Background: a wheelchair's footplate folds up sideways so that the user can walk. Design the fixed half of its hinge.

Datum: the middle of the hinge's axis, which runs fore and aft.
- It mounts on a flat upright face 17 mm outboard of the axis, with two M8 screws 15 mm to each side and 20 mm above.
- The footplate's arm is 12 mm thick, with an eye of 11 mm radius on an M8 screw and a 1.6 mm friction washer on each face.
- At one end, springs press the washers together through a sliding sleeve of 12 mm outside diameter.
- The arm swings 90 degrees. Level, its heel stops on the mounting face. Raised, its flat side, 11 mm from the axis, needs a stop here.
- 300 N at the plate's far edge pulls the axis away from the face with 3.4 kN.
- Feet knock it; floors are wet. 1,000 a year.

With a 3.4 kN pull and a slot for the arm, this wants to be a solid fork. I mill it from 6061-T6 bar: 45 mm wide, 28 deep and 40 high, with cheeks of about 15 mm. At 1,000 a year a die or a casting mould wouldn't pay for so plain a block.

The slot is 15.6 mm wide for 15.2 mm of arm and washers. The springs take up the rest. One cheek is bored 8.1 mm for the screw; the other is bored 12.1 mm, so the sleeve can slide and press on the washers.

The slot doesn't cut right through at the top. A bridge 6 mm thick stays at the back, with its face 11 mm from the axis, and the raised arm lands on it.

The screws pass through the cheeks above the axis. The pull pries the block about its top edge: 3.4 × 29 / 9 = 11 kN, or 5.5 kN a screw, which a well tightened M8 holds. The lower inner corner is rounded to 8 mm, where feet pass.

The part in build123d (millimetres):

```python
"""Foot hinge. The hinge's axis is x; its back, at +y, lies on the mounting face, which is the inner side of a plate, the strut."""

import math
from build123d import *

RIGHT, LEFT = SIDES = (-1, 1)
PLATE_T = 12  # the footplate's arm, and the strut that the hinge is screwed to
CLEAR = {3: 3.4, 4: 4.5, 5: 5.5, 6: 6.6, 8: 9}
Y_BEAM = 225
Y_STRUT = Y_BEAM - PLATE_T
Y_FOOT = 196
FOOT_BOLT = (15, 20)
HINGE_W = 45
HINGE_SLOT = 15.6
FOOT_EYE = 11
HINGE_CHEEK = PLATE_T / 2 + 1.6
SLEEVE_BORE = 12.1
FOOT_PIN_HOLE = 8.1
HINGE_R = 8
HINGE_BRIDGE = 17
HINGE_TOP = 29


def rounded(corners, origin=(0, 0)):
    """A face through corners (x, y) or (x, y, fillet radius)."""
    points = [Vector(c[0] - origin[0], c[1] - origin[1]) for c in corners]
    runs = []
    for k, (p, c) in enumerate(zip(points, corners)):
        if len(c) < 3 or not c[2]:
            runs.append((p, None, p))
            continue
        a, b = (points[k - 1] - p).normalized(), (points[(k + 1) % len(points)] - p).normalized()
        half = math.acos(a.dot(b)) / 2
        runs.append((p + a * (c[2] / math.tan(half)), p + (a + b).normalized() * (c[2] / math.sin(half) - c[2]), p + b * (c[2] / math.tan(half))))
    return joined(runs)


def joined(runs):
    edges = []
    for (first, middle, last), following in zip(runs, runs[1:] + runs[:1]):
        if middle is not None:
            edges.append(Edge.make_three_point_arc(first, middle, last))
        if (following[0] - last).length > 1e-6:
            edges.append(Edge.make_line(last, following[0]))
    face = Face(Wire(edges))
    return face if face.normal_at().Z > 0 else -face


CUT = Mode.SUBTRACT

back = Y_STRUT - Y_FOOT
with BuildPart() as hinge:
    extrude(Plane.YZ * rounded([(-FOOT_EYE, -FOOT_EYE, HINGE_R), (back, -FOOT_EYE), (back, HINGE_TOP), (-FOOT_EYE, HINGE_TOP)]), HINGE_W / 2, both=True)
    extrude(Plane.YZ.offset(HINGE_CHEEK) * rounded([(-20, -20), (20, -20), (20, HINGE_BRIDGE), (FOOT_EYE, HINGE_BRIDGE), (FOOT_EYE, 30), (-20, 30)]), -HINGE_SLOT, mode=CUT)  # the bridge that is left stops the raised footplate
    Cylinder(FOOT_PIN_HOLE / 2, HINGE_W, rotation=(0, 90, 0), mode=CUT)
    extrude(Plane.YZ * Face(Wire.make_circle(SLEEVE_BORE / 2)), -HINGE_W, mode=CUT)
    with Locations(*[(s * FOOT_BOLT[0], 0, FOOT_BOLT[1]) for s in SIDES]):
        Cylinder(CLEAR[8] / 2, 40, rotation=(90, 0, 0), mode=CUT)

result = hinge.part
```
